- Moving face of a covered slide; it carries a sensor's mounting plate. 60 a year.
- Datum: screw axis and the slider's mid-height; "front" distances are from the axis.
- Slider: face at 13 front, 65 wide, 92 high. M5 threads at x ±21.5, z ±23; 4 mm dowels at x ±21.5, z 0.
- Fixed cover: 58 wide, from 19 to 22 front. The slide body's edges end at 12 front.
- Mounting plate: lies at 24 front. M4 at x ±33.5, z 19 and 59; 3 mm dowels at x ±33.5, z 50.
- Switch flags on both sides, at x ±37.5: M3 at 18.5 front, z 31 and 43.
- A grease gun must reach the slider's nipple at x 0, z -50.
- At each end of travel the end blocks are 80 mm from mid-height. A bearing boss, 34 wide, hangs 10 mm below the upper one.
- Worst load: 1,080 N vertical, at 126 front.

The load has to get past a fixed cover, so the table is a shallow channel. A 5 mm web runs behind the cover, with 1 mm of air, and two wings, 8 wide and 11 deep, come forward beside it with 0.5 mm each side. They end 2 mm ahead of the cover, where the mounting plate sits.

At 144 mm long it leaves 8 mm to each end block for the buffers to squeeze. A notch in the upper edge, 38 wide and 16 deep, straddles the bearing boss.

The crash moment at the slider's face is 1,080 x 113 mm = 122 N m. Over screws 46 mm apart that is at most 1.3 kN for each M5. Their heads are countersunk, because the cover passes in front. Dowels fix the position.

The wings' threads and dowel holes are repeated, mirrored, in the lower half. A 10 mm hole admits the grease gun. It is milled from 6061-T6 to keep the moving mass down.

The model, in build123d:

```python
"""Table."""

from build123d import *

FRONT = (0, -1, 0)
LEFT = (-1, 0, 0)
RIGHT = (1, 0, 0)
SIDES = (-1, 1)
PITCH = {2.5: 0.45, 3: 0.5, 4: 0.7, 5: 0.8, 6: 1, 8: 1.25}  # metric coarse threads
CLEAR = {2.5: 2.9, 3: 3.4, 4: 4.5, 5: 5.5, 8: 9}  # their clearance holes
COUNTERSINK = {3: 6.72, 4: 8.96, 5: 11.2}  # ISO 10642 heads
REAM_STOCK, REAM_ROOM = 0.2, 0.6
PRESS, SLIP = 0.02, 0.03  # a dowel is tight in one piece and slips into the other


def mirrored(half):
    """A whole outline from its right half."""
    return [*half, *[(-c[0], *c[1:]) for c in reversed(half)]]


EAR_T = 8
NIPPLE_Z = -EAR_T / 2
SLIDER_L = 92
SLIDER_FRONT = -13
TABLE_W, TABLE_L, TABLE_FRONT, WING_W, WING_FRONT = 75, 144, -18, 8, -24
WING_X = (TABLE_W - WING_W) / 2
TABLE_SECTION = mirrored([(TABLE_W / 2 - WING_W, TABLE_FRONT), (TABLE_W / 2 - WING_W, WING_FRONT), (TABLE_W / 2, WING_FRONT), (TABLE_W / 2, SLIDER_FRONT)])
NOTCH_W, NOTCH_D, GREASE_HOLE = 38, 16, 10  # the notch straddles the bearing boss
TABLE_OUTLINE = mirrored([(TABLE_W / 2, -TABLE_L / 2), (TABLE_W / 2, TABLE_L / 2), (NOTCH_W / 2, TABLE_L / 2), (NOTCH_W / 2, TABLE_L / 2 - NOTCH_D, 3.5)])
GREASE_SPOT = (0, TABLE_FRONT, NIPPLE_Z - SLIDER_L / 2)
CHEEK_X = 21.5
DOWEL_D = 4
TABLE_SCREWS = [(s * CHEEK_X, t * 23) for s in SIDES for t in SIDES]  # M5, x and z
TABLE_DOWELS = [(s * CHEEK_X, 0) for s in SIDES]
WING_ROWS, WING_DOWEL_Z, WING_DOWEL_D, WING_DOWEL_DEEP = (19, 59), 50, 3, 7
WING_SCREWS = [(s * WING_X, WING_FRONT, t * z) for s in SIDES for t in SIDES for z in WING_ROWS]  # M4
WING_DOWELS = [(s * WING_X, WING_FRONT, t * WING_DOWEL_Z) for s in SIDES for t in SIDES]
FLAG_Z = 37
FLAG_SCREW_Y = -18.5
FLAG_SCREW_PITCH = 12
FLAG_THREAD = 5.5
FLAG_SCREWS = [(FLAG_SCREW_Y, FLAG_Z + s * FLAG_SCREW_PITCH / 2) for s in SIDES]  # M3, y and z
HIGH = (Align.CENTER, Align.CENTER, Align.MAX)


def shape(corners, plane=Plane.XY):
    with BuildSketch(plane) as sketch:
        Polygon(*[c[:2] for c in corners], align=None)
        for x, y, radius in (c for c in corners if len(c) == 3):
            fillet(sketch.vertices().sort_by_distance((x, y, 0))[0], radius)
    return sketch.sketch


def at_x(x, spots):
    return [(x, y, z) for y, z in spots]


def at_y(y, spots):
    return [(x, y, z) for x, z in spots]


def facing(spots, way):
    """Places on a face that looks that way."""
    return [Plane(spot, z_dir=way).location for spot in spots]


def drilled(spots, way, d, depth):
    with Locations(facing(spots, way)):
        Cylinder(d / 2, depth, align=HIGH, mode=Mode.SUBTRACT)


def drill_depth(size, depth):
    """How deep a blind thread's core hole goes."""
    return depth + 2.5 * PITCH[size]


def core(size):
    return round(size - PITCH[size] + 0.01, 1) if size > 3 else size - PITCH[size]


def tapped(spots, way, size, depth):
    drilled(spots, way, size, depth)
    drilled(spots, way, core(size), drill_depth(size, depth))


def reamed(spots, way, d, depth):
    """A blind dowel hole; the drill goes on past the reamer."""
    drilled(spots, way, d, depth)
    drilled(spots, way, round(d - REAM_STOCK, 1), depth + REAM_ROOM)


def countersunk(spots, way, size, depth):
    drilled(spots, way, CLEAR[size], depth)
    with Locations(facing(spots, way)):
        Cone(0, COUNTERSINK[size] / 2, COUNTERSINK[size] / 2, align=HIGH, mode=Mode.SUBTRACT)


with BuildPart() as table:
    extrude(shape(TABLE_SECTION), TABLE_L / 2, both=True)
    extrude(shape(TABLE_OUTLINE, Plane.XZ), -WING_FRONT, mode=Mode.INTERSECT)
    countersunk(at_y(TABLE_FRONT, TABLE_SCREWS), FRONT, 5, SLIDER_FRONT - TABLE_FRONT)
    drilled(at_y(TABLE_FRONT, TABLE_DOWELS), FRONT, DOWEL_D + SLIP, SLIDER_FRONT - TABLE_FRONT)
    drilled([GREASE_SPOT], FRONT, GREASE_HOLE, SLIDER_FRONT - TABLE_FRONT)
    drilled(WING_SCREWS, FRONT, 4, SLIDER_FRONT - WING_FRONT)
    reamed(WING_DOWELS, FRONT, WING_DOWEL_D - PRESS, WING_DOWEL_DEEP)
    tapped(at_x(-TABLE_W / 2, FLAG_SCREWS), LEFT, 3, FLAG_THREAD)
    tapped(at_x(TABLE_W / 2, FLAG_SCREWS), RIGHT, 3, FLAG_THREAD)

result = table.part
```
